The pinion shaft joins a gearbox to the big wheel of a rotary table. z = 0 is the lower face of its bearings.

- Bearings: two angular contact, 35 mm bore, from z = 0 to 28, to be preloaded from below.
- Seal: 42 mm shaft size, z = 28.5 to 35.5. The shaft enters it from below.
- Wheel: 170 teeth, driven 10:1, normal module 1.5, profile shift -0.5, left-hand 17.43°, centres 147 mm, z = 57 to 79. The room round the pinion is 36 mm across and ends at z = 81.5.
- Gearbox shaft: 23.98 mm, coming from below up to z = 6, with an 8 mm wide key, 20 mm long, centred at z = -19.
- Clamp collar: 32 mm bore, 14 mm wide, centred at z = -15, kept from turning by a 3 mm pin.

Peak torque 65 Nm, 300 rpm, four million starts. Tooth flanks can't be ground. 300 a year.

Ten to one against 170 teeth means 17. A profile shift of +0.5 thickens their roots, and the tips come to 31.2 mm, which passes the seal. The face is 24 mm wide, 1 mm over the wheel at each end.

The shaft is turned and hobbed from 16MnCr5 and case-hardened to 60 HRC. Journal and bore are then ground with the teeth held, so they run true to flanks that stay as hobbed.

From below come a slit sleeve with a 24 mm bore and an open 8 mm keyway, an M35 x 1.5 thread for a preloading locknut, the 35 mm journal and the 42 mm seal track with a lead-in cone. A groove at the sleeve's root keeps the collar off its stiff end.

The teeth overhang on a 24 mm neck, which leaves room for the hob. At peak it sees 5,190 N x 29.5 mm = 153 Nm, or 113 MPa, before the tooth thrust's small share. A 2.5 mm fillet eases its foot.

The part in CadQuery (millimetres):

```python
"""Pinion shaft. Here z = 0 is its lower end, 27 mm below the lower face of its bearings."""

import math
import cadquery as cq

CENTRES = 147  # table axis to gearbox axis
EDGE = 0.5
FIT = 0.03  # play of the sleeve in the clamp collar
CLAMP_NIP = 0.05  # lifts the table's bearing, and the wheel with it
FLANGE_T, NECK_L, COVER_T, BODY_L, PLATE_T, BLOCK_H, BASE_T, HOUSING_T, COLLAR_H = 37, 29, 15, 69, 14, 55, 37, 30, 7
Z_COVER = FLANGE_T
Z_BODY = Z_COVER + NECK_L + COVER_T
Z_PLATE = Z_BODY + BODY_L
Z_BLOCK = Z_PLATE + PLATE_T
Z_BASE = Z_BLOCK + BLOCK_H
Z_HOUSING = Z_BASE + BASE_T
Z_DECK = Z_HOUSING + HOUSING_T
Z_RINGS = Z_DECK + COLLAR_H + CLAMP_NIP  # the wheel's height is counted down from here
MAIN_B = 20
BALL_D = 35
BALL_B = 14
JOURNAL_D = BALL_D + 0.01  # k5, tight in the inner rings
PINION_SEAL = (42, 55, 7)
TRACK_LEAD = (38, 3.5)
NUT_T = 8
NUT_PITCH = 1.5
KEY_B = 8
SPRING_PIN_D = 3  # nominal diameter of the collar's pin
MODULE, PINION_TEETH, GEAR_TEETH, SHIFT = 1.5, 17, 170, 0.5
BACKLASH = 0.008  # off each wheel: 25 arcsec, as set at the tightest tooth; run-out adds up to 115 elsewhere, and warmth 2 a kelvin
HELIX = math.degrees(math.acos(MODULE * (PINION_TEETH + GEAR_TEETH) / 2 / CENTRES))  # right-handed on the pinion
PINION_PITCH_D = 2 * CENTRES * PINION_TEETH / (PINION_TEETH + GEAR_TEETH)
PINION_TIP_D = PINION_PITCH_D + 2 * MODULE * (1 + SHIFT)
GEAR_B, PINION_B = 22, 24  # face widths
RING_PILOT = 3
Z_MAIN = Z_RINGS + RING_PILOT - MAIN_B
HUB_FLANGE_T = 17
GEAR_WEB_T = 8
Z_GEAR = Z_MAIN - HUB_FLANGE_T - GEAR_WEB_T
BLOCK_PLUG_Z = 15
BLOCK_SEAT_Z = 30
SLEEVE_D, SLIT_W, RELIEF_W, RELIEF_DEPTH = 32, 1.5, 2, 0.3  # clamp sleeves and grinding reliefs
DRIVE_D, DRIVE_DEPTH, PINION_SLEEVE_L, PINION_NECK_D, PINION_SHOULDER_L = 24, 35, 19, 24, 10.5
SLEEVE_NECK_D, SLEEVE_NECK_W = 28, 4  # keeps the collar off the sleeve's stiff root
THREAD_RELIEF_D, THREAD_RELIEF_W = 32.7, 3
RELIEF_R, DRIVE_R, PINION_NECK_R = 0.5, 1.2, 2.5  # the pinion shaft is quenched whole, so grooves, bore and neck are rounded
Z_PINION_BEARINGS = Z_BLOCK + BLOCK_SEAT_Z
Z_PINION = Z_PINION_BEARINGS - NUT_T - PINION_SLEEVE_L
PINION_SHOULDER = PINION_SLEEVE_L + NUT_T + 2 * BALL_B
PINION_L = Z_GEAR + (GEAR_B + PINION_B) / 2 - Z_PINION
THREAD_END = PINION_SLEEVE_L + NUT_T + 1 - THREAD_RELIEF_W
PINION_TRACK_END = PINION_SHOULDER + PINION_SHOULDER_L
SLEEVE_HOLE_D = SPRING_PIN_D + 0.2  # takes the collar's pin, which keeps a slack collar from turning
PINION_PIN_Z = Z_BLOCK + BLOCK_PLUG_Z - Z_PINION
PINION_OUT = [(SLEEVE_D - FIT, 0, EDGE), (SLEEVE_D - FIT, PINION_SLEEVE_L, 0), (BALL_D, PINION_SLEEVE_L, 0.6 * NUT_PITCH), (BALL_D, THREAD_END, 0),
              (JOURNAL_D, THREAD_END + THREAD_RELIEF_W, 0), (JOURNAL_D, PINION_SHOULDER, 0),
              (PINION_SEAL[0], PINION_SHOULDER, EDGE), (PINION_SEAL[0], PINION_TRACK_END - TRACK_LEAD[1], 0), (TRACK_LEAD[0], PINION_TRACK_END, 0),
              (PINION_NECK_D, PINION_TRACK_END, 0), (PINION_NECK_D, PINION_L - PINION_B, 0)]
PINION_IN = [(DRIVE_D, 0, EDGE), (DRIVE_D, DRIVE_DEPTH, 0), (0, DRIVE_DEPTH, 0), (0, PINION_L - PINION_B, 0)]
PINION_GROOVES = [(THREAD_RELIEF_D, THREAD_END, THREAD_RELIEF_W), (BALL_D - 2 * RELIEF_DEPTH, PINION_SHOULDER - RELIEF_W, RELIEF_W),
                  (SLEEVE_NECK_D, PINION_SLEEVE_L - SLEEVE_NECK_W, SLEEVE_NECK_W)]


def chamfered(corners):
    """The points (radius, z) of a closed section, each corner cut by its chamfer."""
    points = []
    for before, (d, z, size), after in zip(corners[-1:] + corners[:-1], corners, corners[1:] + corners[:1]):
        corner = cq.Vector(d / 2, z)
        for other in (before, after) if size else ():
            moved = corner + (cq.Vector(other[0] / 2, other[1]) - corner).normalized() * size
            points.append((moved.x, moved.y))
        if not size:
            points.append((d / 2, z))
    return points


def turned_piece(outside, inside, grooves, radius):
    """A turned piece; radius rounds the grooves' corners."""
    piece = cq.Workplane("XZ").polyline(chamfered(outside + inside[::-1])).close().revolve(360, (0, 0, 0), (0, 1, 0))
    for root, z, width in grooves:
        groove = (
            cq.Workplane("XZ")
            .moveTo(root / 2 + 3, z + width / 2)
            .rect(6 - 2 * radius, width - 2 * radius)
            .offset2D(radius)
            .revolve(360, (0, 0, 0), (0, 1, 0))
        )
        piece = piece.cut(groove)
    return piece


def sleeve_hole(side, z):
    """The hole for a collar's pin, through the +x or the -x wall of a clamp sleeve."""
    return cq.Workplane("YZ", origin=(0, 0, z)).circle(SLEEVE_HOLE_D / 2).extrude(side * SLEEVE_D / 2)


def circles(part, diameter):
    """A piece's round edges of this diameter, from the bottom up."""
    return part.edges("%CIRCLE").filter(lambda e: abs(2 * e.radius() - diameter) < 1e-6).sort(lambda e: e.Center().z)


def flank(module, teeth, shift, root_d, tip_d, backlash, helix=0):
    """One involute flank from root to tip: (radius, angle from the middle of the tooth)."""
    slant = math.cos(math.radians(helix))
    pressure = math.atan(math.tan(math.radians(20)) / slant)
    pitch_r = module * teeth / slant / 2
    base_r = pitch_r * math.cos(pressure)
    half = (module * (math.pi / 2 + 2 * shift * math.tan(math.radians(20))) / slant - backlash) / 2 / pitch_r + math.tan(pressure) - pressure
    radii = [root_d / 2 + (tip_d - root_d) / 2 * k / 6 for k in range(7)]
    rolls = [math.acos(min(base_r / r, 1)) for r in radii]
    return [(r, half - math.tan(a) + a) for r, a in zip(radii, rolls)]


def toothed(teeth, side, turned=0, z=0):
    """The outline of a gear with this flank, its first tooth `turned` degrees from x."""
    pitch = 2 * math.pi / teeth
    (root, foot), (tip, land) = side[0], side[-1]
    outline = cq.Workplane("XY", origin=(0, 0, z))
    for k in range(teeth):
        middle = math.radians(turned) + pitch * k
        at = lambda r, a: (r * math.cos(middle + a), r * math.sin(middle + a))
        if k == 0:
            outline = outline.moveTo(*at(root, -foot))
        outline = (
            outline.spline([at(r, -a) for r, a in side[1:]], includeCurrent=True)
            .threePointArc(at(tip, 0), at(tip, land))
            .spline([at(r, a) for r, a in side[-2::-1]], includeCurrent=True)
            .threePointArc(at(root, pitch / 2), at(root, pitch - foot))
        )
    return outline.close()


def helical(teeth, shift, tip_d, width, hand, z):
    """A wheel of the table stage, with a tooth on x at half its width."""
    twist = hand * math.degrees(width * math.tan(math.radians(HELIX)) / (PINION_PITCH_D / 2 * teeth / PINION_TEETH))
    side = flank(MODULE, teeth, shift, tip_d - 4.5 * MODULE, tip_d, BACKLASH, HELIX)
    return toothed(teeth, side, -twist / 2, z).twistExtrude(width, twist)


shaft = turned_piece(PINION_OUT, PINION_IN, PINION_GROOVES, RELIEF_R)
shaft = circles(shaft, PINION_NECK_D)[-2].fillet(PINION_NECK_R)
shaft = circles(shaft, DRIVE_D)[1].fillet(DRIVE_R)
shaft = shaft.union(helical(PINION_TEETH, SHIFT, PINION_TIP_D, PINION_B, 1, PINION_L - PINION_B))
shaft = shaft.cut(cq.Workplane("XY").box(SLIT_W, BALL_D, PINION_SLEEVE_L - 1, centered=(True, True, False)))
# open keyway through the sleeve's wall
shaft = shaft.cut(cq.Workplane("YZ").slot2D(2 * (PINION_SLEEVE_L - 0.5), KEY_B, 90).extrude(BALL_D))
shaft = shaft.cut(sleeve_hole(-1, PINION_PIN_Z))

result = shaft
```
